This is the outside of a C20 plug on a 10 mm PVC cable: soft to hold, and firmly fixed to everything within. Datum at the mouth, y toward the cable, z toward earth.

The IEC recess is 29 x 21 mm and 20 mm deep. A rigid liner forms its walls from y = 1.4 and its floor, ending at y = 21.5; outside, the liner measures 31.4 x 23.4 mm in front and 31 x 23 mm behind. In its earth side sits a signal block, about 19 mm wide, from y = 3.3 to 21.5, with its outer face at z = 13. The block has a ledge round it, up to z = 12.3, that this part must hold down. Behind follow a soft inner moulding to y = 56, at most 24 mm wide, z = -7.8 to 11.1, and the jacket. A pocket in the inner moulding's underside, 4 x 8 mm round y = 29 and up to z = -0.5, is for this part to fill.

Hands pull the plug with up to 60 N, and the cable gets the same. Neighbouring outlets leave 40 x 30 mm, and 90 mm of length. Ratings need a panel. 100,000 a year.

One overmoulded shot of TPE ties liner, block, inner moulding and jacket together.

The shroud is 34 x 26 mm, which makes a skin of 1.1 to 1.5 mm on the liner. It also wraps the liner's front rim, so the skin cannot peel back when the plug is pulled. The signal block shows flush in a window, and 0.7 mm of skin lies over its ledge. That is thin, but more would make the shroud higher than the block.

The grip is 31.5 x 24.5 mm. On both broad faces three ribs, 0.75 mm high, give the thumb and finger a hold without exceeding the shroud's height. A rating panel is sunk 0.5 mm into the face away from earth.

From y = 56 to 80 the body holds the jacket directly, at 0.08 MPa under 60 N (60 / (π x 10 x 24)). Three gaps in the tail let it bend every way. The first is bridged at top and bottom and the second at the sides; at the last, the bridges stand only 0.1 mm above the 12 mm sleeve, which holds the end ring almost alone. A front slide fills the recess during the shot.

The part in FreeCAD (millimetres):

```python
"""C20 body."""

import math
import FreeCAD as App
import Part
from FreeCAD import Vector

DRAFT = 1
CORE_DRAFT = 0.5
RECESS_W, RECESS_H, RECESS_L, RECESS_R = 29, 21, 20, 2
LABEL_DEPTH = 0.5
SHROUD_W, SHROUD_H, SHROUD_L, SHROUD_R, MOUTH_CHAMFER = 34, 26, 24, 3.5, 0.6
C20_GRIP_W, C20_GRIP_H, C20_GRIP_END, C20_GRIP_R = 31.5, 24.5, 50.5, 4
PANEL_W, C20_LABEL_L, C20_LABEL_Y = 19, 8, 29
RIBS, RIB_PITCH, RIB_L, RIBS_Y = 3, 4.6, 3.6, 40.5
C20_RELIEF, C20_L = [(20, 17.5), (17, 14)], 80
RINGS, RING_L, GROOVE_W, GROOVE_ROOT_D, BRIDGE_W, RELIEF_R = 3, 3.8, 2.2, 12, 3, 6
EDGE_R = 0.8
CABLE_D = 10
JACKET_Y = 46
TIGHT = 0.03
PLATE_T = 1.5
LINER_T = 1
LINER_Y = 1.4
PLATE_END = RECESS_L + PLATE_T
ROW_W = 18.6
BLOCK_Y = 3.3
BAR_T = 0.6
LEDGE = 1.2
LEDGE_Z = 12.3
INNER_W, INNER_TOP, INNER_BOTTOM, INNER_R, INNER_LAND = 24, 11.1, -7.8, 2.5, 3
INNER_ROWS = [(35, 21, 9.8, -7.5), (38.5, 18.5, 7.6, -7), (46, 18, 7, -7), (56, 14, 6.5, -6.5)]
KEY_W, KEY_L, KEY_Y, KEY_Z = 4, 8, 29, -0.5


def across(y):
    """The plane of x and z at y; it faces the mating end."""
    return App.Placement(Vector(0, y, 0), App.Rotation(Vector(1, 0, 0), 90))


def slope(degrees):
    return math.tan(math.radians(degrees))


def mirrored(shape):
    """The shape on the other side of the parting at z = 0."""
    return shape.mirror(Vector(0, 0, 0), Vector(0, 0, 1))


def outline(corners):
    """A closed wire through corners, each a point and its radius."""
    rounds = []
    for k, (point, r) in enumerate(corners):
        if not r:
            rounds.append((point, None, point))
            continue
        back = (corners[k - 1][0] - point).normalize()
        ahead = (corners[(k + 1) % len(corners)][0] - point).normalize()
        half = back.getAngle(ahead) / 2
        reach = r / math.tan(half)
        middle = (back + ahead).normalize() * (r / math.sin(half) - r)
        rounds.append((point + back * reach, point + middle, point + ahead * reach))
    edges = []
    for k, (start, middle, end) in enumerate(rounds):
        edges.append(Part.LineSegment(rounds[k - 1][2], start).toShape())
        if middle is not None:
            edges.append(Part.Arc(start, middle, end).toShape())
    return Part.Wire(edges)


def rounded(w, h, r):
    """A rectangle with rounded corners."""
    x, y = w / 2, h / 2
    return outline([(Vector(*p, 0), r) for p in [(-x, -y), (x, -y), (x, y), (-x, y)]])


def drafted(w, h, r, length, draft):
    """A rounded rectangle raised from z = 0, which narrows with draft."""
    inset = length * slope(draft)
    end = rounded(w - 2 * inset, h - 2 * inset, r - inset).translated(Vector(0, 0, length))
    return Part.makeLoft([rounded(w, h, r), end], True, True)


def slot(length, width, angle):
    """A slot with round ends, turned by angle from x."""
    x, r = (length - width) / 2, width / 2
    wire = Part.Wire([
        Part.LineSegment(Vector(-x, -r, 0), Vector(x, -r, 0)).toShape(),
        Part.Arc(Vector(x, -r, 0), Vector(x + r, 0, 0), Vector(x, r, 0)).toShape(),
        Part.LineSegment(Vector(x, r, 0), Vector(-x, r, 0)).toShape(),
        Part.Arc(Vector(-x, r, 0), Vector(-x - r, 0, 0), Vector(-x, -r, 0)).toShape(),
    ])
    return wire.rotated(Vector(0, 0, 0), Vector(0, 0, 1), angle)


def section(y, w, top, bottom, r):
    """A rounded outline across an end, whose sides have draft from the parting at z = 0."""
    side = [(w / 2 - abs(z) * slope(DRAFT), z) for z in (bottom, 0, top)]
    points = side + [(-x, z) for x, z in side[::-1]]
    return outline([(Vector(x, y, z), r if z else 0) for x, z in points])


def half_block(w, h, y0, y1, r, edge):
    """The half of a block above the parting."""
    x, z, y = w / 2, h / 2, (y1 - y0) / 2
    inset = z * slope(DRAFT)
    half = Part.makeWedge(-x, 0, -y, inset - y, inset - x, x, z, y, y - inset, x - inset)
    half.Placement = across((y0 + y1) / 2)
    top = [e for e in half.Edges if e.BoundBox.ZMin > z - 0.01 and e.BoundBox.XLength < 0.01]
    half = half.makeFillet(r, top)
    ends = [e for e in half.Edges if e.BoundBox.YLength < 0.5 and e.CenterOfMass.z > 0.1]
    return half.makeFillet(edge, ends)


def block(w, h, y0, y1, r, edge):
    """A length of a moulding, with draft from the parting at z = 0 and rounded corners."""
    half = half_block(w, h, y0, y1, r, edge)
    return half.fuse(mirrored(half))


def bend_relief(sizes, y0, y1):
    """Rings that shrink along a sleeve, bridged in turn at the top and at the sides so that it bends every way."""
    pitch = RING_L + GROOVE_W
    relief = rod(GROOVE_ROOT_D, y0, y1 - 1)
    for k in range(RINGS + 1):
        end = y1 - k * pitch
        w, h = (tip + (root - tip) * k / RINGS for root, tip in zip(*sizes))
        relief = relief.fuse(block(w, h, end - RING_L if k < RINGS else y0, end, RELIEF_R, EDGE_R))
        if k < RINGS:
            wire = slot((w if k % 2 else h) - 2 * EDGE_R - 0.2, BRIDGE_W, 0 if k % 2 else 90)
            bridge = Part.Face(wire).extrude(Vector(0, 0, 2 * GROOVE_W))
            bridge.Placement = across(end - RING_L + GROOVE_W / 2)
            relief = relief.fuse(bridge)
    return relief


def rod(d, y0, y1):
    return Part.makeCylinder(d / 2, y1 - y0, Vector(0, y0, 0), Vector(0, 1, 0))


def jacket_end(length=C20_L + 20):
    """The straight length of jacket that lies in one end, or in its mould."""
    return rod(CABLE_D, JACKET_Y, length)


def inner_outside(front):
    """An inner moulding from y = front. It covers the joints, and bonds to the first 10 mm of the jacket."""
    rows = [(y, INNER_W, INNER_TOP, INNER_BOTTOM) for y in (front, front + INNER_LAND)] + INNER_ROWS
    return Part.makeLoft([section(*row, INNER_R) for row in rows], True, True)


def cup():
    """The outside of the blade carrier: the floor of the recess and a rigid liner under the shroud's skin."""
    outside = drafted(
        RECESS_W + 2 * LINER_T, RECESS_H + 2 * LINER_T, RECESS_R + LINER_T, PLATE_END - LINER_Y, -CORE_DRAFT
    )
    outside.Placement = across(PLATE_END)
    return outside


def block_seat(tight=0.0):
    """The signal block's way through the shroud's wall, which widens toward the back."""
    front = ROW_W / 2 + tight
    side = [(front, BLOCK_Y - tight), (front + (PLATE_END - BLOCK_Y) * slope(CORE_DRAFT), PLATE_END)]
    points = [Vector(x, y, RECESS_H / 2 - BAR_T) for x, y in side + [(-x, y) for x, y in side[::-1]]]
    face = Part.Face(Part.makePolygon(points + points[:1]))
    return face.extrude(Vector(0, 0, (SHROUD_H - RECESS_H) / 2 + BAR_T))


def block_outside():
    """Pressed into the liner. Its ledge lies on the liner and under the shroud's skin, which hold it both ways. Its outer face is flush with the shroud's."""
    w = ROW_W + 2 * LEDGE
    ledge = Part.makeBox(
        w, RECESS_L - BLOCK_Y + LEDGE, LEDGE, Vector(-w / 2, BLOCK_Y - LEDGE, LEDGE_Z - LEDGE)
    )
    return ledge.fuse(block_seat(TIGHT))


def c20_inner_outside():
    """A pocket between line and neutral cores it out and keys the body."""
    grow = -2 * INNER_BOTTOM * slope(2 * DRAFT)
    mouth = slot(KEY_L + grow, KEY_W + grow, 90).translated(Vector(0, 0, INNER_BOTTOM))
    pocket = Part.makeLoft([slot(KEY_L, KEY_W, 90), mouth], True, True)
    return inner_outside(PLATE_END).cut(pocket.translated(Vector(0, KEY_Y, KEY_Z)))


def c20_insert():
    """What the body is moulded over."""
    return [cup(), block_outside(), c20_inner_outside(), jacket_end()]


def recess():
    """The IEC 60320 C20 recess, with a lead-in at its mouth."""
    length = RECESS_L - MOUTH_CHAMFER
    grow = length * slope(CORE_DRAFT)
    core = drafted(RECESS_W, RECESS_H, RECESS_R, length, -CORE_DRAFT)
    core.Placement = across(RECESS_L)
    mouth = drafted(RECESS_W + 2 * grow, RECESS_H + 2 * grow, RECESS_R + grow, MOUTH_CHAMFER, -45)
    mouth.Placement = across(MOUTH_CHAMFER)
    return core.fuse(mouth)


def c20_outside():
    front = Part.makeBox(2 * SHROUD_W, 10, 2 * SHROUD_H, Vector(-SHROUD_W, -10, -SHROUD_H))
    half = half_block(SHROUD_W, SHROUD_H, -2, SHROUD_L, SHROUD_R, EDGE_R / 2).cut(front)
    face = min(half.Faces, key=lambda f: f.CenterOfMass.y)
    half = half.makeFillet(EDGE_R / 2, [e for e in face.Edges if e.CenterOfMass.z > 0.1])
    shroud = half.fuse(mirrored(half))
    body = shroud.fuse(
        block(C20_GRIP_W, C20_GRIP_H, SHROUD_L - 2, C20_GRIP_END, C20_GRIP_R, EDGE_R)
    ).fuse(bend_relief(C20_RELIEF, C20_GRIP_END - 2, C20_L))

    # thumb ribs
    rib = drafted(PANEL_W, RIB_L, 1, (SHROUD_H - C20_GRIP_H) / 2, 20)
    for k in range(RIBS):
        y = RIBS_Y + (k - (RIBS - 1) / 2) * RIB_PITCH
        body = body.fuse(rib.translated(Vector(0, y, C20_GRIP_H / 2)))
        body = body.fuse(mirrored(rib).translated(Vector(0, y, -C20_GRIP_H / 2)))

    # panel for the ratings
    panel = Part.Face(rounded(PANEL_W, C20_LABEL_L, 1)).extrude(Vector(0, 0, LABEL_DEPTH))
    panel = panel.translated(Vector(0, C20_LABEL_Y, -C20_GRIP_H / 2))
    return body.cut(panel).removeSplitter()


def make_c20_body():
    body = c20_outside()
    for tool in [recess(), *c20_insert()]:
        body = body.cut(tool)
    return body.removeSplitter()


result = make_c20_body()
Part.show(result)
```
